- Four of these keep a 5 kg battery from rattling in an indoor robot: one at each end, two on top.
- Gap between battery and metal: 2 mm at every place.
- End brackets: flat face 20 mm high and at least 140 mm wide.
- Strap over the top: 90 mm along the battery, 147 mm wide inside its bends; its two pads lie side by side.
- The battery slides in along the top pads, so they must stay put on the metal.
- Load: 9 N at an emergency stop, plus shocks at door thresholds.
- One size should serve all four places. 8,000 a year.

The gap is 2 mm and sheet-metal brackets vary, so the pad has to be soft and start thicker. It is 3 mm foam, squeezed by a third, which keeps pressing when the gap opens a little.

The end brackets set the width: 18 mm fits their 20 mm flat face without climbing into the bend. Two such strips also fit easily on the strap. The length of 110 mm stays clear of the strap's corners and gives 1,980 mm² of contact. An emergency stop then presses with only about 5 kPa, so the foam is not crushed flat.

A rectangle with its corners rounded to 3 mm is die-cut from sheet with hardly any waste. It is stuck to the metal, so the sliding battery does not carry it along.

The model, in OpenSCAD:

```openscad
// Battery pad.

$fn = 96;

FOAM = 3;

BATTERY_PAD = [110, 18, 3];  // length, width, corner radius

module centred(w, h, radius) {
    offset(r = radius)
        square([w - 2 * radius, h - 2 * radius], center = true);
}

module battery_pad() {
    linear_extrude(height = FOAM)
        centred(BATTERY_PAD[0], BATTERY_PAD[1], BATTERY_PAD[2]);
}

battery_pad();
```
